On an outdoor robot, two slim pillars help to hold up the front of an equipment deck. A pad goes between them and the deck, so that the thin deck floor doesn't rest on two small spots.

- The pillars are 18 mm in diameter and stand 144 mm apart, centre to centre. Each has an M6 thread in its top.
- The deck floor is 3 mm aluminium sheet, painted white, with its flat underside 10 mm above the pillars' tops. M6 screws come down through it into the pillars.
- A spinning sensor, 109 mm across, stands midway between the pillars and ends 14 mm below their tops. Nothing may hang into that space.
- Up to 300 N presses down on the pair.
- Sun, rain and frost reach the pad, and it is in plain view.

Thirty a year.

This is a flat spacer with a modest load: 150 N on each pillar, or under 1 MPa on the pillar's end. Plastic would carry that, and in white acetal the pad would weigh about 380 g, half as much as in aluminium.

Acetal fails here on two counts, though. Ordinary white acetal chalks and cracks in the sun. And the screws press far harder than the deck does: an M6 tightened to the usual 10 N m pulls with about 8 kN, or 40 MPa on the pillar's end, and acetal creeps under that until the screw is loose. So the pad is 10 mm aluminium 6061-T6, which yields only above 240 MPa. It is cut by water jet, deburred all round and then clear anodised, so it needs no paint that could chip under the pillars. It weighs about 725 g.

The thickness fills the gap exactly. The plan is 150 x 180 mm, which carries the support 66 mm beyond the pillars to front and rear, and 9 mm at their outer sides. The 6 mm corners are kind to hands. The underside is flat, so the sensor keeps its 14 mm.

Two 8 mm holes, 144 mm apart, pass the M6 screws with 1 mm to spare all round. The pad therefore never gets in the way when the deck's holes are lined up with the pillars.

The model, in build123d:

```python
"""Pillar pad: aluminium 6061-T6, deburred all round, then clear anodised."""

from build123d import *

SIDES = (-1, 1)
PEDESTAL_LONG = 150
PEDESTAL_W = 90
PILLAR_W, PAD_T = 72, 10
UNDER = (Align.CENTER, Align.CENTER, Align.MAX)


def drill(spots, d, depth):
    with Locations(*spots):
        Cylinder(d / 2, depth, align=UNDER, mode=Mode.SUBTRACT)


with BuildPart() as pad:
    with BuildSketch():
        RectangleRounded(PEDESTAL_LONG, 2 * PEDESTAL_W, 6)
    extrude(amount=PAD_T)
    drill([Pos(0, side * PILLAR_W, PAD_T) for side in SIDES], 8, PAD_T)

result = pad.part
```
